A servo hangs in a model aircraft by two flat ears, one at each end. Each ear needs a part that keeps engine vibration out of the servo.

- Ear: 2.6 mm thick, 18.6 mm wide. It has two 4.7 mm holes, 5 mm to either side of the middle, each open to the ear's end through a 2.8 mm slot. The end lies 3.5 mm from the hole centres, and the servo's body 4 mm on the other side.
- Through each hole goes a metal sleeve, 3.3 mm across. When the screws are tight, 5.2 mm remain for this part in height.
- It is pushed on from the ear's end by the user, without tools, and must stay on.
- One ear may see 180 N sideways at stall.
- Oil and fuel mist.
- 40,000 a year.

NBR withstands oil and fuel, and damps well. One compression-moulded piece serves both holes of an ear, so the user has only one part to push on.

Two lips, each 1.7 mm thick, embrace the 2.6 mm ear. Together they make 6 mm, which the tightened screws squeeze by 0.8 mm, so that the ear never touches wood or metal. Between the lips, two necks fill the ear's round holes and slots. The 4.7 mm necks must squeeze through the 2.8 mm slots, and then hold the grommet in place.

The holes are 3.1 mm, so they grip the 3.3 mm sleeves. Round each sleeve lies 0.7 mm of rubber. At 180 N it carries 180 / (2 × 3.3 × 2.6) = 10.5 MPa, which is much for rubber and is to be tested; so thin a layer cannot let the servo move far.

The lips measure 19.6 × 6.6 mm: they cover the ear's width and stay 0.7 mm clear of the body.

The part in build123d (millimetres):

```python
"""Grommet. Two lips that embrace an ear, joined by two necks that enter its open holes."""

from build123d import *

EAR_T = 2.6
MOUNT_Y = 5
MOUNT_D = 4.7
MOUNT_SLOT = 2.8
GROMMET_L, GROMMET_W, GROMMET_LIP, GROMMET_HOLE = 19.6, 6.6, 1.7, 3.1
ON_BASE = (Align.CENTER, Align.CENTER, Align.MIN)


def level(z):
    return Plane.XY.offset(z)


with BuildPart() as grommet:
    with BuildSketch(Plane.XY, level(GROMMET_LIP + EAR_T)):
        RectangleRounded(GROMMET_W, GROMMET_L, 0.7)
    extrude(amount=GROMMET_LIP)
    fillet(grommet.edges().group_by(Axis.Z)[0] + grommet.edges().group_by(Axis.Z)[-1], 0.3)
    with BuildSketch(level(GROMMET_LIP)):
        with GridLocations(0, 2 * MOUNT_Y, 1, 2):
            Circle(MOUNT_D / 2)
            Rectangle(GROMMET_W / 2, MOUNT_SLOT, align=(Align.MIN, Align.CENTER))
    extrude(amount=EAR_T)
    with GridLocations(0, 2 * MOUNT_Y, 1, 2):
        Cylinder(GROMMET_HOLE / 2, 2 * GROMMET_LIP + EAR_T, align=ON_BASE, mode=Mode.SUBTRACT)
    chamfer([e for e in grommet.edges().filter_by(GeomType.CIRCLE) if abs(e.radius - GROMMET_HOLE / 2) < 0.01], 0.2)

result = grommet.part
```
